The side strap of a pelvic sling is screwed to a steel bracket, and its end needs strengthening there. That's this part: 40 a year.

The strap is 38 mm wide and 2 mm thick. Take its M5 screw as the datum: the strap's end is 14 mm beyond it, and a buckle begins 52 mm on the other side. A 20 mm washer clamps the strap from the front, with the bracket behind. The part goes between strap and bracket.

The pull is 354 N along the strap, which is half a 50 kg child's weight with a bounce, shared by two straps at 45 degrees. It's washed often, and a child sits close to it.

The weak point is the screw hole, where the strap could tear out toward its end. A second layer of the same 38 x 2 mm webbing doubles the material round the screw. It washes and stretches like the strap, and stays soft near the child.

With one layer, 354 N on a 5 mm screw is 35 MPa if the washer's grip is ignored. With two it is 18 MPa.

The piece is cut 57 mm long, one and a half times its width, which gives room for a box stitch beyond the washer. Its hole is 14 mm from one end, so that end lies flush with the strap's. The other end reaches 43 mm toward the buckle and stops 9 mm short of it, so the buckle can still lie flat.

The part in FreeCAD (millimetres):

```python
"""Strap doubler. Stitched behind the side strap, round its screw.

Origin in the buckle's middle, on the strap's back: x runs to the screw, 95.7 mm away, and z to the front."""

import math
import FreeCAD as App
import Part
from FreeCAD import Vector

Z = Vector(0, 0, 1)
CLEAR = {3: 3.4, 4: 4.5, 5: 5.5, 6: 6.6, 8: 9, 10: 11}  # ISO 273, medium
WEB_T = 2
SLING_W = 38
FORK_STRAP_ANGLE = 45
SIDE_BUCKLE_AT = 132
SLING_LAP = 1.5 * SLING_W  # box-stitched
SIDE_STRAP_X = 161
SIDE_STRAP_HOLE, SIDE_STRAP_END = SIDE_STRAP_X / math.cos(math.radians(FORK_STRAP_ANGLE)) - SIDE_BUCKLE_AT, 14  # from the buckle's middle, and beyond the screw

end = SIDE_STRAP_HOLE + SIDE_STRAP_END
doubler = Part.makeBox(SLING_LAP, SLING_W, WEB_T, Vector(end - SLING_LAP, -SLING_W / 2, -WEB_T))
doubler = doubler.cut(Part.makeCylinder(CLEAR[5] / 2, WEB_T, Vector(SIDE_STRAP_HOLE, 0, 0), -Z))

result = doubler
Part.show(result)
```
